A hopper of mites in husk carrier is emptied daily through an opening in its sloping side, and this part closes it. The opening is 120 mm wide and 60 mm high, measured up a 62° slope. Take the middle of its lower edge as datum. A lip, 150 mm wide, stands 40 mm out of the slope, 8 mm below that edge. Two M5 studs stand 75 mm up the slope and 80 mm to each side, with knurled nuts that bear on 10 mm. The slope stays flat for 310 mm. The carrier presses with only about 5 N. Staff must open it by hand, without removing anything; 20 are made a year.

A sliding plate can open without coming off. It is 190 × 108 mm, in 1.2 mm 304 sheet, which 5 N can't bend noticeably. Shut, it stands on the lip and overlaps the opening by 35 mm at each side and 40 mm at the top.

Two slots, 5.5 mm wide and 73 mm long, run over the studs and allow 68 mm of lift. That brings the lower edge level with the opening's top, so nothing catches the falling carrier. The slots lie 17 mm outside the opening, clear of the carrier. Loosened nuts let the plate slide, and tightened ones hold it at any height.

The top edge is folded out by 20 mm as a finger pull, which also stiffens the plate. The slots are cut with the outline by laser; one bend follows.

CAD program (build123d, mm):

```python
"""Drain gate. It stands on the lip, and is pulled up by its flange.

y runs up the slope and z out of it; the opening's lower edge is at y = 30, and the slope's outer face at z = 0."""

import math
from build123d import *

SHEET = 1.2
CLEAR = {3: 3.4, 4: 4.5, 5: 5.5, 6: 6.6, 8: 9, 10: 11}  # ISO 273 clearance holes
LIP_Y = 22
GATE = (190, 130, 20)
GATE_STUDS = (80, 105)
GATE_LIFT = 68
Z = Vector(0, 0, 1)
CUT = Mode.SUBTRACT


def both(half):
    return -half, half


def prism(face, plane, start, end, mode=Mode.ADD):
    extrude(plane.offset(start) * face, end - start, dir=plane.z_dir, mode=mode)


def corner(a, b, c, radius):
    """Where an arc of that radius leaves a-b, its middle, and where it joins b-c."""
    back, on = (a - b).normalized(), (c - b).normalized()
    half = math.radians(back.get_angle(on)) / 2
    return b + back * radius / math.tan(half), b + (back + on).normalized() * radius * (1 / math.sin(half) - 1), b + on * radius / math.tan(half)


def filleted(points, radii):
    """The lines and arcs of a path with rounded corners."""
    points, edges = [Vector(p) for p in points], []
    last = points[0]
    for a, b, c, radius in zip(points, points[1:], points[2:], radii):
        arc = corner(a, b, c, radius)
        edges += [Edge.make_line(last, arc[0]), Edge.make_three_point_arc(*arc)]
        last = arc[2]
    return edges + [Edge.make_line(last, points[-1])]


def folded(points, t, radius=None):
    """The section of a bent sheet: the metal lies left of the line; the inside radius is t unless given."""
    points, radius = [Vector(p) for p in points], radius or t
    lefts = [Z.cross(b - a).normalized() for a, b in zip(points, points[1:])]
    mitres = [lefts[0], *((a + b) / (1 + a.dot(b)) for a, b in zip(lefts, lefts[1:])), lefts[-1]]
    inner = [p + m * t for p, m in zip(points, mitres)]
    turns = [a.cross(b).Z > 0 for a, b in zip(lefts, lefts[1:])]
    return Face(Wire(filleted(points, [radius + t * left for left in turns]) + filleted(inner, [radius + t * (not left) for left in turns])
                     + [Edge.make_line(points[k], inner[k]) for k in (0, -1)]))


width, top, flange = GATE
with BuildPart() as gate:
    prism(folded([(LIP_Y, 0), (top, 0), (top, flange)], SHEET), Plane.YZ, *both(width / 2))
    with BuildSketch():
        with Locations(*((x, GATE_STUDS[1] - GATE_LIFT / 2) for x in both(GATE_STUDS[0]))):
            SlotOverall(GATE_LIFT + 5, CLEAR[5], rotation=90)
    extrude(amount=SHEET, mode=CUT)

result = gate.part
```
